Design the push button that passes a finger's press through the floor of a drone to a small switch on the circuit board above. With the datum at the hole's centre on the floor's underside and z upward, the hole is 6.6 mm across through a 1.4 mm floor, the switch's 1.8 mm plunger ends at z 3.0 and needs 1.6 N over 0.4 mm of travel, its 2.8 × 4.2 mm case has its face at z 3.6, and a battery rail stands on the floor with its near face 3.5 mm from the axis and a 0.35 mm radius at its foot. The button must stay in place with the craft either way up, must not rest on the plunger while the craft stands, and must keep a hard thumb from crushing it; it lives outdoors in sunlight, and the yearly need is 50,000.

Two heights settle this part. The middle ends at z 2.7, so there is 0.3 mm of play before it touches the plunger. A raised rim round it, from 1.4 to 2 mm radius, ends at z 3.0. After 0.6 mm of stroke the rim meets the ends of the switch's case, when the plunger has moved 0.3 of its 0.4 mm. The switch closes at 0.2 mm, so it has closed by then, and a harder push goes into the case. A rim at z 2.9 would land only as the plunger bottoms, with no margin in height.

The recess inside the rim has to clear the plunger wherever the button lies, and the button can shift 0.2 mm in its hole. At 1 mm radius the recess would clear the plunger by only 0.1 mm; the rim's edge could then catch the plunger and bottom it with the rim still 0.2 mm short of the case. So the recess is 1.3 mm in radius at its floor and 1.4 mm at the rim, which leaves 0.2 mm beside the plunger with the button right over to one side.

The body is 6.2 mm across, with 0.2 mm clearance all round. A flange of 4 mm radius rests on the inside of the floor and keeps the button from dropping out; the switch above keeps it from going in. One side of the flange is cut flat at 3.2 mm to pass the rail, which also stops the button turning round. Pushed right over to that side, the flange climbs the radius at the rail's foot by about 0.1 mm, which leaves 0.2 mm of the play. The outer face is dished by 0.4 mm.

It is moulded in ASA, which stands sunlight, and the mould parts at the flange.

The model, in FreeCAD:

```python
"""Power button. Its middle bears on the switch's plunger, and the rim round that stops on the switch's case."""

import FreeCAD as App
import Part
from FreeCAD import Vector

WALL = 1.4  # hull, cover, belly plate
FLOOR_Z = 7.5  # underside of the tail
BUTTON_D = 6.2
SWITCH, SWITCH_H, SWITCH_TRAVEL, BUTTON_PLAY = (2.8, 4.2, 1.4), 2, 0.4, 0.3  # the switch closes half-way through its travel
RIM_SPARE = 0.1  # of the plunger's travel, left when the button's rim lands on the case
VIDEO_Z = 12.5


def turned(profile):
    """A profile of (r, z) revolved about z."""
    points = [Vector(r, 0, z) for r, z in profile]
    face = Part.Face(Part.makePolygon(points + points[:1]))
    return face.revolve(Vector(0, 0, 0), Vector(0, 0, 1), 360)


r, top = BUTTON_D / 2, VIDEO_Z - SWITCH_H - BUTTON_PLAY - FLOOR_Z
rim = VIDEO_Z - SWITCH[2] - SWITCH_TRAVEL + RIM_SPARE - BUTTON_PLAY - FLOOR_Z
button = turned([(0, 0.4), (r - 0.6, 0), (r, 0.3), (r, WALL), (r + 0.9, WALL), (r + 0.9, WALL + 0.95), (2.2, WALL + 0.95), (2, rim), (1.4, rim), (1.3, top), (0, top)])  # the recess clears the plunger with the button right over in its hole
button = button.cut(Part.makeBox(r - 0.1, 2 * BUTTON_D, top, Vector(r + 0.1, -BUTTON_D, 0)))  # a flat on the flange clears the battery's rail

result = button
Part.show(result)
```
